A robot's front console is a folded sheet, 1.5 thick, whose open right end, as seen from the rear, needs a closing piece, painted in an accent colour. Seen from the side, with y forward from the base's front and z up, the console's outline runs from (0, 0) to (54, 0), (54, 61), (14, 101) and (0, 101), with bends rounded to 3 outside. The sheet ends 3.5 mm short of the machine's side. The piece is fixed to the base by two M4 screws, 6 mm in from that side, at z 32 and 66. The sheet in turn is fixed to the piece by 2.9 mm tapping screws, 15 mm in: one at the middle of the slope, one on the front at z 28 and one on the underside at y 27. Hands lean on it; there is no other load. 200 a year.

A mould would not pay at 200 a year, so the cheek is printed in PA12 powder and painted. Printing also allows the rebate and the crossed screw holes without tooling.

The end wall is 3 thick and follows the console's full outline. Behind it, the outline steps in by the sheet's thickness, so the sheet lies flush in a rebate with 0.5 mm of play at its end. A rim reaches 9 mm in from the outline and 22 mm in from the machine's side, and the middle is left open, which saves powder and still gives the tapping screws their length. Their pilot holes are 2.3 wide.

The M4 screws pass through the rear of the rim into the base. A driver reaches them through 8 mm holes from the front, before the console sheet goes on and covers most of each hole. Because these screws sit so close to the side, the holes nick the visible edge by about 1 mm.

The part in FreeCAD (millimetres):

```python
"""Right cheek."""

import math

import FreeCAD as App
import Part
from FreeCAD import Vector

BASE_W = 580
SHEET = 1.5
SIDE_X = BASE_W / 2
CONSOLE_D, CONSOLE_H, CONSOLE_SLOPE, CHEEK_T = 54, 101, 40, 3
CHEEK_W, CHEEK_RIM, CHEEK_SCREW_X, CHEEK_SCREW_ZS, CONSOLE_SCREW_X = 22, 9, 284, (32, 66), 275
PORT_Z = 28
CLEAR = {3: 3.4, 4: 4.5, 5: 5.5, 6: 6.6, 8: 9}
SINK = {3: 6, 4: 8, 5: 10}
UP = Vector(0, 0, 1)
FRONT = Vector(0, 1, 0)
REAR = Vector(0, -1, 0)


def drill(points, way, d, depth):
    return [Part.makeCylinder(d / 2, depth, Vector(*p), way) for p in points]


def console_line(inset, rear):
    """Console outline as (y, z), moved in by inset, with its rear edge at y = rear."""
    shift = inset * math.tan(math.radians(22.5))
    return [
        (rear, inset),
        (CONSOLE_D - inset, inset),
        (CONSOLE_D - inset, CONSOLE_H - CONSOLE_SLOPE - shift),
        (CONSOLE_D - CONSOLE_SLOPE - shift, CONSOLE_H - inset),
        (rear, CONSOLE_H - inset),
    ]


def prism(line, x, length):
    """Solid from a (y, z) outline at x, extruded towards -x."""
    points = [Vector(x, y, z) for y, z in line]
    return Part.Face(Part.makePolygon(points + points[:1])).extrude(Vector(-length, 0, 0))


def round_bends(shape, radius):
    """Fillet the edges along x, except those at the rear."""
    edges = [e for e in shape.Edges if e.BoundBox.XLength > 1 and e.CenterOfMass.y > 0.01]
    return shape.makeFillet(radius, edges)


SLOPE_AT, SLOPE_IN = (CONSOLE_D - CONSOLE_SLOPE / 2, CONSOLE_H - CONSOLE_SLOPE / 2), Vector(0, -1, -1)
CONSOLE_SCREWS = [(SLOPE_AT, SLOPE_IN), ((CONSOLE_D, PORT_Z), REAR), ((CONSOLE_D / 2, 0), UP)]

side = round_bends(prism(console_line(0, 0), 0, CHEEK_T), 2 * SHEET)
# the console's sheet lies in this rebate
rim = round_bends(prism(console_line(SHEET, 0), -CHEEK_T, CHEEK_W - CHEEK_T), SHEET)
cheek = side.fuse(rim).removeSplitter()
cheek = cheek.cut(prism(console_line(CHEEK_RIM, CHEEK_RIM), -CHEEK_T, CHEEK_W))

holes = drill([(CHEEK_SCREW_X - SIDE_X, 0, z) for z in CHEEK_SCREW_ZS], FRONT, CLEAR[4], CHEEK_RIM)
holes += drill([(CHEEK_SCREW_X - SIDE_X, CHEEK_RIM, z) for z in CHEEK_SCREW_ZS], FRONT, SINK[4], CONSOLE_D)
for at, way in CONSOLE_SCREWS:
    holes += drill([(CONSOLE_SCREW_X - SIDE_X, *at)], way, 2.3, CHEEK_RIM + 1)
for hole in holes:
    cheek = cheek.cut(hole)

result = cheek.removeSplitter()
Part.show(result)
```
